We need the seat between a coil spring and the nut that sets its preload. It sits in the suspension of a warehouse robot's drive wheel: two a robot, 600 a year.

All of it is centred on an upright M12 rod. The spring comes up from below: 42 mm outside, 5 mm wire, closed ends. Inside the spring a polyurethane sleeve, 26 outside, hangs from the seat round the rod and stops the wheel's upward travel. A lock nut, 18 across its flats, presses from above.

The spring gives 570 N at rest and 790 N with the wheel fully up. When the sleeve lands, allow another 2,000 N. The rod stands still, but the spring's lower end tilts a little as the wheel moves. Dust gets in, but no water.

A plain disc does the job: laser-cut from 6 mm S235 and zinc plated, because a nut turning on paint would scrape it off.

It is 46 mm across, 2 mm wider than the spring all round, so the last coil stays on it if the spring sits off centre. The hole is 13.5, an easy fit on the rod.

The spring pushes on a circle of 37 mm and the nut holds a much smaller one, so the disc bends like a saucer. Across a diameter, 790 N gives about 2.6 N m on (46 - 13.5) x 6²/6 = 195 mm³, which is 13 MPa. The sleeve's 2,000 N acts nearer the nut, but it still counts: 1,000 N on each half, about 1.5 mm outside the nut's push, adds 1.5 N m or 8 MPa. That makes 21 MPa when the sleeve lands, and S235 yields at 235.

The model, in build123d:

```python
"""Spring cap."""

from build123d import *

CLEAR = {3: 3.4, 4: 4.5, 5: 5.5, 6: 6.6, 8: 9, 10: 11, 12: 13.5}
CENTRE = [(0, 0)]
CUT = Mode.SUBTRACT


def boss(d, start, end, spots=CENTRE, plane=Plane.XY, mode=Mode.ADD):
    """Cylinders at the spots of a plane, from start to end along its normal."""
    with Locations(*(plane.location * Pos(u, v, (start + end) / 2) for u, v in spots)):
        Cylinder(d / 2, abs(end - start), mode=mode)


def bore(d, start, end, spots=CENTRE, plane=Plane.XY):
    boss(d, start, end, spots, plane, CUT)


with BuildPart() as part:
    boss(46, 0, 6)
    bore(CLEAR[12], 0, 6)

result = part.part
```
